Design the conductor that takes phase L1 from the main breaker of a heater controller to the top of its busbar: 50 A continuous, 400 V to the other phases, in a warm cabinet.

Zero is the M5 bolt's centre on the busbar's rear face; x right, y back, z up, in mm. The busbar is 15 wide. The breaker's pole has an M8 screw at x = 98.5, z = 28.5 on a rear-facing seat at y = 147.5. It lies in a bay 17 wide, open below and closed at z = 39.5. The breaker's underside is at z = 19.5, from y = 123.5 back.

The L2 conductor runs alongside, starting at x = 50.8 and ending at x = 123.5. Both screws are driven from the rear; the M5 one has an 11 mm washer and also clamps a small cable lug.

Each machine has one, so 200 a year.

Both ends are upright faces, but the route between them steps 98.5 mm sideways. Bending a 15 mm strip edgewise is awkward, so the sidestep is cut into a flat blank of 3 mm copper by laser. Two ordinary bends then turn up the rear tab and turn down the front one. The bar is tinned all over, then insulated except where the tabs are clamped: there both faces stay bare, to carry the current and keep the screws tight.

The strip is 15 mm wide, like the busbar, and leaves 1 mm each side in the breaker's bay. Its 45 mm2 carry 50 A at 1.1 A/mm2. Beside the 9 mm hole for the M8 screw 18 mm2 remain, 2.8 A/mm2 at most, over a few millimetres where current is already passing into the pole.

The flat run lies at z = 11.5 to 14.5 mm. That is 6 mm above the M5 bolt's washer and 5 mm below the breaker. It steps aside at 45 degrees, without crossing L2, and the gap to that bar is smallest at the poles: 25 - 15 = 10 mm. The rear tab ends 1 mm below the top of the bay.

CAD program (CadQuery, mm):

```python
"""L1 feed bar."""

import math
import cadquery as cq

CLEAR = {3: 3.4, 4: 4.5, 5: 5.5, 6: 6.6, 8: 9}  # ISO 273 medium
TIER_H = 155
BAND_H = 10
PANEL_H = TIER_H - BAND_H
MID_Z = PANEL_H / 2
SLOTS, SLOT_PITCH = 6, 50.8
SLOT_X = [(k - (SLOTS - 1) / 2) * SLOT_PITCH for k in range(SLOTS)]
FRONT_Y = 38
CARD_X = 10.5
CARD_Y = 4
CARD_L = 220
CARD_T = 1.6
CARD_MID = CARD_X + CARD_T / 2
END_PLAY = 0.5
SOCKET_H = 15.5
SOCKET_DEPTH = 8.5
BUS_T = 2
BUS_Y = FRONT_Y + CARD_Y + CARD_L + END_PLAY + SOCKET_H - SOCKET_DEPTH
GAP_X = [x + CARD_MID - SLOT_PITCH / 2 for x in SLOT_X]  # the free strip to the left of each socket
BAR_W = 15
BAR_T = 3
BAR_END = 10
RISER_H = 78
BAR_TERMINAL = (11, 12)
LINES = {"N": "blue", "L1": "brown", "L2": "black", "L3": "grey", "PE": "green-yellow"}  # from left to right
BAR_X = GAP_X[1:]
BAR_Y = BUS_Y + BUS_T + BAR_TERMINAL[1]
BREAKER = (75, 130, 60)
BREAKER_AT = (84, 80)
BREAKER_Y = 470
POLE_PITCH = 25
POLE_SPAN = 112
POLE_SEAT = 24
POLE_X = {line: BREAKER_AT[0] + k * POLE_PITCH for k, line in enumerate(("L1", "L2", "L3"), start=-1)}
POLE_Y = BREAKER_Y - BREAKER[2] + POLE_SEAT
FEED_Z, FEED_RISE, FEED_LEAD = MID_Z - TIER_H + RISER_H, 11.5, 20  # the feed bolts, and the feed bars' way from them


def bend(body, inner, outer, t):
    """Round a bend of thickness t, given the middles of its inner and outer edges."""
    body = body.edges(cq.selectors.NearestToPointSelector(inner)).fillet(t)
    return body.edges(cq.selectors.NearestToPointSelector(outer)).fillet(2 * t)


def feed_reach(line):
    """From a busbar's feed bolt to its pole of the breaker."""
    return POLE_X[line] - BAR_X[list(LINES).index(line)], POLE_Y - BAR_Y - BAR_T, BREAKER_AT[1] - POLE_SPAN / 2 - FEED_Z


line = "L1"

jog, run, rise = feed_reach(line)
edge, stub = BAR_W / 2, FEED_LEAD / 2
top = FEED_RISE + BAR_T
mid = FEED_RISE + BAR_T / 2
mitre = BAR_W * math.tan(math.radians(45 / 2))

# the flat way, with a 45 degree jog
way = (
    cq.Workplane("XY", origin=(0, 0, FEED_RISE))
    .polyline([
        (edge, stub),
        (edge, FEED_LEAD),
        (jog + edge, FEED_LEAD + jog),
        (jog + edge, run - stub),
        (jog - edge, run - stub),
        (jog - edge, FEED_LEAD + jog + mitre),
        (-edge, FEED_LEAD + mitre),
        (-edge, stub),
    ])
    .close()
    .extrude(BAR_T)
)
way = bend(way, (edge, FEED_LEAD, mid), (-edge, FEED_LEAD + mitre, mid), BAR_W)
way = bend(way, (jog - edge, FEED_LEAD + jog + mitre, mid), (jog + edge, FEED_LEAD + jog, mid), BAR_W)

front_tab = (
    cq.Workplane("YZ", origin=(-edge, 0, 0))
    .polyline([(BAR_T, -edge), (BAR_T, FEED_RISE), (stub, FEED_RISE), (stub, top), (0, top), (0, -edge)])
    .close()
    .extrude(BAR_W)
)
front_tab = bend(front_tab, (0, BAR_T, FEED_RISE), (0, 0, top), BAR_T)

rear_tab = (
    cq.Workplane("YZ", origin=(jog - edge, 0, 0))
    .polyline([
        (run - stub, FEED_RISE),
        (run + BAR_T, FEED_RISE),
        (run + BAR_T, rise + BAR_END),
        (run, rise + BAR_END),
        (run, top),
        (run - stub, top),
    ])
    .close()
    .extrude(BAR_W)
)
rear_tab = bend(rear_tab, (jog, run, top), (jog, run + BAR_T, FEED_RISE), BAR_T)

bolt_holes = (
    cq.Workplane("XZ")
    .circle(CLEAR[5] / 2)
    .moveTo(jog, rise)
    .circle(CLEAR[8] / 2)
    .extrude(-(run + 2 * BAR_T))
)

result = way.union(front_tab).union(rear_tab).cut(bolt_holes)
```
